In a table tennis robot a slowly turning wheel takes 40 mm balls from a funnel and pushes them up a channel.

- Datum: the chamber's back wall, z = 0. Balls roll in from the front; inside, their centres run at z = 21.5 on a radius of 30.5. The chamber's radius is 52.
- Shaft: 6 mm, with two flats 2.5 from its axis, beginning at z = 17.7. A fixed bush flange ends at 17.5. The next part on the shaft sits at z = 26.5.
- A fixed rib peels the balls off. It is split, and leaves z = 21.25 to 28.75 free for the wheel. Its rear half ends 6.6 from the shaft's axis.
- Turns anticlockwise seen from the front, at 30 rpm, and must offer 90 balls a minute a place. It turns back briefly at a jam.
- Torque: 0.5 N m working, 1.5 N m stalled.
- Dry and unlubricated; 4,000 a year.

Ninety places a minute at 30 rpm means three pockets. With a fourth, ball centres would be 43.1 apart, leaving only 3.1 mm between balls for a finger.

I mould the wheel in acetal, which slides on balls without grease. The fingers are 3 mm thick and centred at z = 25, so they pass the split rib with 2.25 mm on each side. That is 3.5 nearer the intake than the balls' centres, so a ball that is half in is drawn in.

Each finger tapers from a broad root to 4 mm at radius 27, which leaves the pocket open longer for a ball to enter. It then bends forward to a round knob of 3 mm radius that does the pushing. The push runs through the ball's centre and, in the chamber, passes the axis at 30 mm. At 0.5 N m the knob so carries 17 N, and the finger sees about 20 MPa near the bend; stalled it sees about 60, too near acetal's yield of about 65 for a bend with a sharp inner corner. Before the mould is made, the finger must be 5 mm wide at radius 27 instead of 4, which brings the stalled stress down to about 40, and the bend's inner corner must be rounded to a radius of 5 mm, since acetal cracks from sharp corners.

The hub runs from 17.7 to 26.5, with a bore that fits both flats and drives either way.

The model, in CadQuery:

```python
"""Pickup wheel."""

import math
import cadquery as cq

FINE_DRAFT = 0.6  # ribs, bosses and bores
FINGER_Z = 25
FINGER_T = 3
FINGERS = 3
FINGER_ROOT, FINGER_W, FINGER_KNEE, FINGER_TIP, KNOB_R = 10, 4, 27, (35, 5.5), 3
BEARING_TOP = 15.5
BUSH_FLANGE = 2
SHAFT_D, SHAFT_FLAT, END_PLAY = 6, 2.5, 0.2  # each flat lies this far from the axis


def tan(angle):
    return math.tan(math.radians(angle))


def d_bore(play, z):
    """Bore for a 6 mm shaft with flats toward +x and -x."""
    r = SHAFT_D / 2 + play
    x = SHAFT_FLAT + play
    y = math.sqrt(r**2 - x**2)
    return (
        cq.Workplane("XY", origin=(0, 0, z))
        .moveTo(x, -y)
        .lineTo(x, y)
        .threePointArc((0, r), (-x, y))
        .lineTo(-x, -y)
        .threePointArc((0, -r), (x, -y))
        .close()
    )


STAR_Z, STIR_Z = BEARING_TOP + BUSH_FLANGE + END_PLAY, FINGER_Z + FINGER_T / 2


def finger():
    """Slim, so that a pocket takes a ball for most of its way past the intake; the knob pushes it up the channel."""
    plane = cq.Workplane("XY", origin=(0, 0, FINGER_Z - FINGER_T / 2))
    dx, dy = FINGER_TIP[0] - FINGER_KNEE, FINGER_TIP[1]
    width = FINGER_W + 0.2
    arm = (
        plane.polyline([
            (0, -FINGER_ROOT / 2),
            (FINGER_KNEE, -FINGER_W / 2),
            (FINGER_KNEE, FINGER_W / 2),
            (0, FINGER_ROOT / 2),
        ])
        .close()
        .extrude(FINGER_T)
    )
    tip = (
        plane.center(FINGER_KNEE + dx / 2, dy / 2)
        .slot2D(math.hypot(dx, dy) + width, width, math.degrees(math.atan2(dy, dx)))
        .extrude(FINGER_T)
    )
    knob = plane.center(*FINGER_TIP).circle(KNOB_R).extrude(FINGER_T)
    return arm.union(tip).union(knob)


wheel = cq.Workplane("XY", origin=(0, 0, FINGER_Z - FINGER_T / 2)).circle(8).extrude(FINGER_T)
for i in range(FINGERS):
    wheel = wheel.union(finger().rotate((0, 0, 0), (0, 0, 1), i * 360 / FINGERS))

boss_length = FINGER_Z - STAR_Z
boss = (
    cq.Workplane("XZ")
    .polyline([
        (0, STAR_Z),
        (6, STAR_Z),
        (6 + boss_length * tan(FINE_DRAFT), FINGER_Z),
        (0, FINGER_Z),
    ])
    .close()
    .revolve(360, (0, 0), (0, 1))
)
bore_length = STIR_Z - STAR_Z
bore = d_bore(0.02 + bore_length * tan(FINE_DRAFT), STAR_Z).extrude(bore_length, taper=FINE_DRAFT)

result = wheel.union(boss).cut(bore)
```
